- Joins a long drive rod in a robot's arm to the short shaft of its wrist. The wrist must pull off by hand, and the joint must slide about 1 mm as the arm warms.
- Datum: the rod's front end. The rod is 11.96 mm across, and this piece stays on it for good.
- The wrist's shaft starts 3 mm ahead of the datum with an involute spline: module 0.6, 17 teeth, 20° pressure angle, 11.4 mm over the tips, 18 mm long. Its teeth are cut 0.1 mm thin for play. Behind it a relief runs on for 9 mm.
- Everything turns inside a tube with a 20 mm bore, without touching it.
- Torque up to 17 Nm, reversing, at 3,800 rpm.
- Needed: 300 a year.

The 20 mm tube leaves little room, so the sleeve is 16 mm across, with 2 mm of air around it. It is 39 mm long: 18 on the rod and 21 over the gap and the spline.

The rod's side is a socket ground to 11.93 mm, a press fit of 0.03. A press fit this small could creep under reversing torque, so a 4 mm hole goes right through, 10 mm from the rod's end, for a spring pin. The pin sees about 17 Nm / 12 mm = 1.4 kN at each shear plane.

The other side is broached for the spline. Its teeth bear 17 Nm at about 10 MPa, low enough to slide. The broach runs out into the wider socket, so no relief groove is needed. A 1.5 mm chamfer at the mouth finds the wrist's shaft blind. The wall is about 2 mm, which 42CrMo4 carries easily.

The part in CadQuery (millimetres):

```python
"""A6 muff."""

import math
import cadquery as cq

SLIP = 0.04
PRESS = 0.03


def polar(radius, angle):
    return radius * math.cos(math.radians(angle)), radius * math.sin(math.radians(angle))


class Gear:
    def __init__(self, module, teeth, width):
        self.module = module
        self.teeth = teeth
        self.width = width

    @property
    def tip(self):
        return self.module * (self.teeth + 2) / 2


FOREARM_REAR = -202
A4_TUBE, A5_TUBE, A6_ROD = (40, 34, FOREARM_REAR - 28, 1452), (25, 20, FOREARM_REAR - 70, 1456), (12, 0, FOREARM_REAR - 98, 1406)  # outside, bore, from x, to x
LONG_SHAFTS = {"A4": A4_TUBE, "A5": A5_TUBE, "A6": A6_ROD}
SPLINES = {"A4": Gear(0.8, 47, 20), "A5": Gear(0.6, 38, 20), "A6": Gear(0.6, 17, 18)}
SPLINE_GAP = 3
MUFF_D = {"A4": 48, "A5": 30, "A6": 16}
MUFF_PIN = 4
MUFF_PIN_Z = -10


def involute(module, teeth, radius, backlash):
    """Half the angle of a tooth at that radius."""
    pitch, pressure = module * teeth / 2, math.radians(20)
    roll = math.acos(min(1, pitch * math.cos(pressure) / radius))
    return math.degrees(math.pi / 2 / teeth - backlash / 2 / pitch + math.tan(pressure) - pressure - math.tan(roll) + roll)


def spline_hole(spline):
    """The corners of the hole that takes an involute spline, whose teeth are thinner by the backlash."""
    pitch, step = spline.module * spline.teeth / 2, 360 / spline.teeth
    flank = [pitch + k * spline.module for k in (-0.8, 0.2, 1.2)]
    return [polar(r, k * step + side * involute(spline.module, spline.teeth, r, 0)) for k in range(spline.teeth) for side in (-1, 1) for r in flank[::-side]]


def muff_profile(axis):
    """The blank of the sleeve that is pressed and pinned onto a long shaft, whose end lies at z = 0. Its splined half slides over the wrist's shaft."""
    spline, socket = SPLINES[axis], (LONG_SHAFTS[axis][0] - SLIP - PRESS) / 2
    bore, end = spline.tip - 2 * spline.module, SPLINE_GAP + spline.width
    outside, chamfer, lead_in = MUFF_D[axis] / 2, 0.5, 2.5 * spline.module
    return [
        (bore, 0),
        (socket, 0),
        (socket, -spline.width + chamfer),
        (socket + chamfer, -spline.width),
        (outside - chamfer, -spline.width),
        (outside, -spline.width + chamfer),
        (outside, end - chamfer),
        (outside - chamfer, end),
        (bore + lead_in, end),
        (bore, end - lead_in),
    ]


axis = "A6"
end = SPLINE_GAP + SPLINES[axis].width

sleeve = cq.Workplane("XZ").polyline(muff_profile(axis)).close().revolve(360, (0, 0, 0), (0, 1, 0))

splined_hole = cq.Workplane("XY", origin=(0, 0, -1)).polyline(spline_hole(SPLINES[axis])).close().extrude(end + 2)

# The cross hole of a muff, and of the long shaft that ends there.
pin_hole = cq.Workplane("YZ", origin=(0, 0, MUFF_PIN_Z)).circle(MUFF_PIN / 2).extrude(MUFF_D[axis], both=True)

result = sleeve.cut(splined_hole).cut(pin_hole)
```
